- A removable stop that ends the swing of a bender's arm at a chosen angle.
- Stands in any of a row of 10.5 mm holes through an 8 mm thick ring, at 86 mm radius from the arm's pivot. Moved by hand, without tools.
- The arm's lower leg slides on the ring. It is 8 mm thick and 44 mm wide, and its edge meets the stop.
- The space below the holes is clear.
- When not in use it is parked through a 5 mm thick plate with a 10.5 mm slot, lying on the ring, and must still reach well into the hole.
- Load: up to 4.9 kN sideways if the user leans on the lever.
- 3,000 a year; oil and scale about.

A plain headed plug does this job: it drops in, and its head keeps it from falling through. It is turned from free-cutting steel, tumbled and blackened.

The shank is 10 mm, which leaves 0.5 mm of play for dirt and quick changes. At 4.9 kN it carries 62 MPa in shear. With the force halfway up the 7 mm head, bending adds about 175 MPa at the ring's face.

The shank is 13 mm long. In the ring it stands out 5 mm below, where the space is clear. Parked through the 5 mm plate, it still fills the ring's full 8 mm. The 14 mm head overlaps hole and slot by 1.75 mm a side. Both ends are chamfered by 0.5 mm.

The model, in FreeCAD:

```python
"""Fixed stop."""

import FreeCAD as App
import Part
from FreeCAD import Vector

RING_HOLE = 10.5
EDGE = 0.5
PLUG_D, PLUG_H = 14, 7
PLUG_SHANK_D, PLUG_L = RING_HOLE - 0.5, 13
head_d = PLUG_D
head_h = PLUG_H
shank_d = PLUG_SHANK_D
length = PLUG_L
lead = EDGE

head = Part.makeCylinder(head_d / 2, head_h)
shank = Part.makeCylinder(shank_d / 2, length, Vector(0, 0, -length))


def edges_at(shape, z):
    return [e for e in shape.Edges if abs(e.CenterOfMass.z - z) < 1e-4]


result = head.fuse(shank).removeSplitter()
result = result.makeChamfer(EDGE, edges_at(result, head_h))
result = result.makeChamfer(lead, edges_at(result, -length))

Part.show(result)
```
